The rigid core of a rubber prosthetic foot, over which the wearer rolls. Datum: the shank's axis at x = 0, toes toward +x, sole at z = 0.

- An ankle plate with a 24.2 mm hole lies on top at z = 59. Two M3 screws hold it at x = −8.25, y = ±14.3.
- An M10 bolt rises through the part and swings 0 to 8° backward about z = 30. It pulls 22 kN through a steel sleeve, 28 mm outside with 0.5 mm chamfers and 12 mm long, whose top lies at z = 50.
- The stride puts 1000 N upward at x = 108.
- Toe belting, 38 mm wide, is glued underneath from x = 60, with its top at z = 14.
- A heel cushion fills the space below z = 17 at x = −22 and z = 27 at x = −38.
- Outer limits: x −50 to 110, 55 mm wide, z 10 to 62. The rubber itself is only 42 mm wide at x = −50, and its top falls from z = 59 at the bolt to 52 at x = 46 and 36 at x = 102.
- Hot rubber is cured round it; later it sees damp and frost.
- 200 a year.

The part needs bending strength toward the toes and a solid path for the bolt's preload, and it must not move with heat or damp. That suits A356 aluminium, heat-treated to T6 by the foundry. At 200 a year an investment casting gives the curved shape with little waste, and only the mating faces and holes are milled.

A 48 × 5 mm blade spreads load into the rubber, and an 8 mm rib stiffens it. At x = 44 the stride gives 64,000 N mm × 15.5 / 14,100 mm⁴ = 70 MPa, against a yield of at least 165 in T6. That is at the rib's top, which is pressed. The blade's underside is pulled at every step, with 64,000 × 6.4 / 14,100 = 29 MPa, against the 60 or so that the alloy bears over many million steps. The rib runs into the boss with an 8 mm radius. Behind the bolt the blade rises to leave room for the cushion.

The 40 mm boss takes the preload. The sleeve meets a shoulder at z = 50, with 22,000 / 283 mm² = 78 MPa. Above it the bore is 19.2 mm, which the bolt just clears at 8°. A 24 mm spigot centres the plate.

The model, in FreeCAD:

```python
"""Keel. The rigid core that the body rolls over. The foot bolt clamps its boss to the ankle plate, metal on metal."""

import math
import FreeCAD as App
import Part
from FreeCAD import Vector

EDGE = 0.5  # lead-ins and broken edges
FOOT_TOP = 59
HEEL_BREAK = -22
KEEL_BACK, KEEL_NOSE, KEEL_WIDTH, KEEL_BACK_R, KEEL_NOSE_R = -38, 100, 48, 18, 14  # its blade in plan
KEEL_SOLE, KEEL_ARCH, KEEL_TAIL = 14, 20, 30  # the blade's underside at the ball, the bolt and the back
KEEL_LINE = [(KEEL_BACK, KEEL_TAIL), (HEEL_BREAK, KEEL_ARCH), (26, KEEL_ARCH), (54, KEEL_SOLE), (KEEL_NOSE, KEEL_SOLE)]  # that underside from the side
BLADE_THICK, BLADE_BEND, BLADE_ROUND = 5, 10, 2
RIB_LINE, RIB_ROUNDS, RIB_THICK = [(-32, 42), (0, 56), (14, 56), (44, 38), (93, 26)], (5, 5, 5, 30, 4), 8  # the rib's top from the side
RIB_BLEND = 8  # where the rib runs into the front of the boss
BOSS_D, SPIGOT_D, SPIGOT_HIGH, KEEL_BORE, KEEL_ROOT = 40, 24, 2.5, 19.2, 1.5  # its boss takes the bolt's preload; the spigot centres the ankle plate
SLEEVE_D = 28
SLEEVE_PLAY = 0.1
SLEEVE_TOP = 50
DOWEL_X = 16.5
KEEL_SCREWS = [(DOWEL_X * math.cos(math.radians(a)), DOWEL_X * math.sin(math.radians(a))) for a in (120, 240)]  # at two of three even steps round the spigot; at the third, in front, the ankle plate has a dowel
KEEL_SCREW = 3
KEEL_PITCH = 0.5
KEEL_THREAD, KEEL_TAP_DEPTH = 7, 9


def rounded_face(points, radii):
    """The face inside a polygon, with each corner rounded to its radius, or sharp at 0."""
    corners = []
    for before, point, after, radius in zip(points[-1:] + points[:-1], points, points[1:] + points[:1], radii):
        back = (before - point).normalize()
        ahead = (after - point).normalize()
        half = back.getAngle(ahead) / 2
        reach = radius / math.tan(half)
        middle = point + (back + ahead).normalize() * (radius / math.sin(half) - radius)
        corners.append((point + back * reach, middle, point + ahead * reach))
    edges = []
    for (start, middle, end), following, radius in zip(corners, corners[1:] + corners[:1], radii):
        if radius:
            edges.append(Part.Arc(start, middle, end).toShape())
        edges.append(Part.LineSegment(end, following[0]).toShape())
    return Part.Face(Part.Wire(edges))


def creases(part):
    """The edges of a solid at which two faces meet at an angle."""
    found = []
    for edge in part.Edges:
        if edge.Degenerated:
            continue
        point = edge.valueAt((edge.FirstParameter + edge.LastParameter) / 2)
        ways = [face.normalAt(*face.Surface.parameter(point)) for face in part.ancestorsOfType(edge, Part.Face)]
        if math.degrees(ways[0].getAngle(ways[-1])) > 5:
            found.append(edge)
    return found


def keel_side(low, high):
    """What lies from `low` to `high` above the blade's underside, longer and wider than the keel."""
    line = [Vector(x, -KEEL_WIDTH, z) for x, z in KEEL_LINE]
    for end, inner in ((0, 1), (-1, -2)):
        line[end] = line[end] + (line[end] - line[inner]).normalize() * KEEL_WIDTH
    points = [p + Vector(0, 0, low) for p in line] + [p + Vector(0, 0, high) for p in reversed(line)]
    radii = (0, BLADE_BEND, BLADE_BEND, BLADE_BEND, 0) * 2
    return rounded_face(points, radii).extrude(Vector(0, 2 * KEEL_WIDTH, 0))


def keel_body():
    """The keel without spigot and holes: a blade, a rib along it, and the bolt's boss."""
    plan = rounded_face(
        [
            Vector(KEEL_BACK, -KEEL_WIDTH / 2, 0),
            Vector(KEEL_NOSE, -KEEL_WIDTH / 2, 0),
            Vector(KEEL_NOSE, KEEL_WIDTH / 2, 0),
            Vector(KEEL_BACK, KEEL_WIDTH / 2, 0),
        ],
        (KEEL_BACK_R, KEEL_NOSE_R, KEEL_NOSE_R, KEEL_BACK_R),
    )
    blade = plan.extrude(Vector(0, 0, FOOT_TOP)).common(keel_side(0, BLADE_THICK))
    blade = blade.makeFillet(BLADE_ROUND, creases(blade))

    side = [(RIB_LINE[0][0], 0), *RIB_LINE, (RIB_LINE[-1][0], 0)]
    web = rounded_face([Vector(x, -RIB_THICK / 2, z) for x, z in side], (0, *RIB_ROUNDS, 0))
    web = web.extrude(Vector(0, RIB_THICK, 0))
    web = web.makeFillet(BLADE_ROUND, [e for e in web.Edges if abs(e.CenterOfMass.y) > EDGE and e.CenterOfMass.z > EDGE])
    boss = Part.makeCylinder(BOSS_D / 2, FOOT_TOP)
    boss.rotate(Vector(0, 0, 0), Vector(0, 0, 1), 90)
    web = web.fuse(boss).removeSplitter()
    web = web.makeFillet(RIB_BLEND, [e for e in creases(web) if e.CenterOfMass.x > 0 and EDGE < e.CenterOfMass.z < FOOT_TOP - EDGE])
    web = web.cut(keel_side(-FOOT_TOP, BLADE_THICK / 2))

    body = blade.fuse(web).removeSplitter()
    return body.makeFillet(KEEL_ROOT, [e for e in creases(body) if e.CenterOfMass.z < FOOT_TOP - EDGE])


spigot = Part.makeCylinder(SPIGOT_D / 2, SPIGOT_HIGH, Vector(0, 0, FOOT_TOP))
spigot = spigot.makeChamfer(EDGE, [e for e in spigot.Edges if e.CenterOfMass.z > FOOT_TOP + SPIGOT_HIGH - EDGE])
keel = keel_body().fuse(spigot).removeSplitter()

keel = keel.cut(Part.makeCylinder((SLEEVE_D + SLEEVE_PLAY) / 2, SLEEVE_TOP - KEEL_ARCH, Vector(0, 0, KEEL_ARCH)))
keel = keel.cut(Part.makeCylinder(KEEL_BORE / 2, FOOT_TOP, Vector(0, 0, KEEL_ARCH)))
for x, y in KEEL_SCREWS:
    keel = keel.cut(Part.makeCylinder(KEEL_SCREW / 2, KEEL_THREAD, Vector(x, y, FOOT_TOP - KEEL_THREAD)))
    keel = keel.cut(Part.makeCylinder((KEEL_SCREW - KEEL_PITCH) / 2, KEEL_TAP_DEPTH, Vector(x, y, FOOT_TOP - KEEL_TAP_DEPTH)))

result = keel
Part.show(result)
```
